Behind a robot vacuum's front window sits a curved circuit board with seven infrared pairs. Light must not leak from a lamp to the receiver beside it, neither directly nor off the back of the window. Design the part that prevents this.

Radii are from the bumper's centre, heights from the floor. The board's underside is at 53 mm. It covers radii 148.5 to 160.2 mm and 58 degrees to each side of straight ahead. The pairs hang under it at 0, 18, 36 and 54 degrees to both sides; lamp and receiver lie 1.15 degrees either side of those angles. The window's inner face is at radius 162.7 mm. In front of the pairs the bumper's inner wall, at radius 161, is open from 44 to 58 mm high.

The board is held by four 2.2 mm screws from below, at radius 157 mm and -45, -9, 9 and 27 degrees, positive toward the robot's left. There are knocks but no steady load. 100,000 a year.

Each lamp and each receiver gets a cell of its own, open only toward the window. I mould the whole comb in ABS filled with carbon black, since ordinary dark pigment can pass infrared.

A 1.5 mm floor at 44.3 mm closes the cells below, and a 1.5 mm wall at the inner radius closes them behind. Three radial walls go to each pair, 2.3 degrees apart and 1.3 mm thick at the floor, 21 in all. They rise to the board and run out to radius 162.4 mm. The last 0.3 to 0.4 mm to the window stays free, so a knock on the window does not reach the board. Further in, the floor stops at 160.2 mm and clears the bumper's inner wall.

The board's own screws hold the comb too. Four 7.2 mm posts reach up to the board, and the heads sink into them against a 1.5 mm end. All walls draw in one direction, so the mould needs no slides.

The part in CadQuery (millimetres):

```python
"""Sensor mask. A black comb under the sensor strip: each lamp and each receiver has a cell of its own, and the walls between them end just short of the window."""

import math
import cadquery as cq

DRAFT = 0.6
SMALL_CLEAR = 2.4
STRIP_R, STRIP_SPAN, STRIP_Z = (148.5, 160.2), 58, 53
STRIP_SCREW_R, STRIP_SCREW_ANGLES = 157, (-45, -9, 9, 27)
EYE_ANGLES, EYE_PITCH, MASK_Z, MASK_T, MASK_R = range(-54, 55, 18), 2.3, 44.3, 1.5, 162.4  # the infrared pairs, and the angle from lamp to eye


def polar(r, angle):
    return r * math.cos(math.radians(angle)), r * math.sin(math.radians(angle))


STRIP_SCREWS = [polar(STRIP_SCREW_R, a) for a in STRIP_SCREW_ANGLES]

floor, (inner, outer) = MASK_Z + MASK_T, STRIP_R

base = (
    cq.Workplane("XY", origin=(0, 0, MASK_Z))
    .moveTo(*polar(inner, -STRIP_SPAN))
    .lineTo(*polar(outer, -STRIP_SPAN))
    .threePointArc((outer, 0), polar(outer, STRIP_SPAN))
    .lineTo(*polar(inner, STRIP_SPAN))
    .threePointArc((inner, 0), polar(inner, -STRIP_SPAN))
    .close()
    .extrude(MASK_T)
)

# the curved wall: a drafted ring, trimmed to the span by a drafted wedge
lean = (STRIP_Z - floor) * math.tan(math.radians(DRAFT))
ring = (
    cq.Workplane("XZ")
    .polyline([
        (-inner, floor),
        (-inner - MASK_T, floor),
        (-inner - MASK_T + lean, STRIP_Z),
        (-inner - lean, STRIP_Z),
    ])
    .close()
    .revolve(360, (0, 0), (0, 1))
)
wedge = (
    cq.Workplane("XY", origin=(0, 0, floor))
    .polyline([(0, 0), polar(400, -STRIP_SPAN), polar(400, STRIP_SPAN)])
    .close()
    .extrude(STRIP_Z - floor, taper=DRAFT)
)
result = base.union(ring.intersect(wedge))

# the walls between the cells
rib_start = inner + 0.7
rib = (
    cq.Workplane("XY", origin=(0, 0, MASK_Z))
    .center((rib_start + MASK_R) / 2, 0)
    .rect(MASK_R - rib_start, 1.3)
    .extrude(STRIP_Z - MASK_Z, taper=DRAFT)
)
for a in EYE_ANGLES:
    for k in (-1, 0, 1):
        result = result.union(rib.rotate((0, 0, 0), (0, 0, 1), a + k * EYE_PITCH))

# screw posts, hollow from below
screws = cq.Workplane("XY", origin=(0, 0, MASK_Z)).pushPoints(STRIP_SCREWS)
posts = screws.circle(7.2 / 2).extrude(STRIP_Z - MASK_Z, taper=DRAFT)
bores = screws.circle(4.8 / 2).extrude(STRIP_Z - MASK_T - MASK_Z, taper=DRAFT)
holes = (
    cq.Workplane("XY", origin=(0, 0, STRIP_Z - MASK_T))
    .pushPoints(STRIP_SCREWS)
    .circle(SMALL_CLEAR / 2)
    .extrude(MASK_T)
)

result = result.union(posts).cut(bores).cut(holes)
```
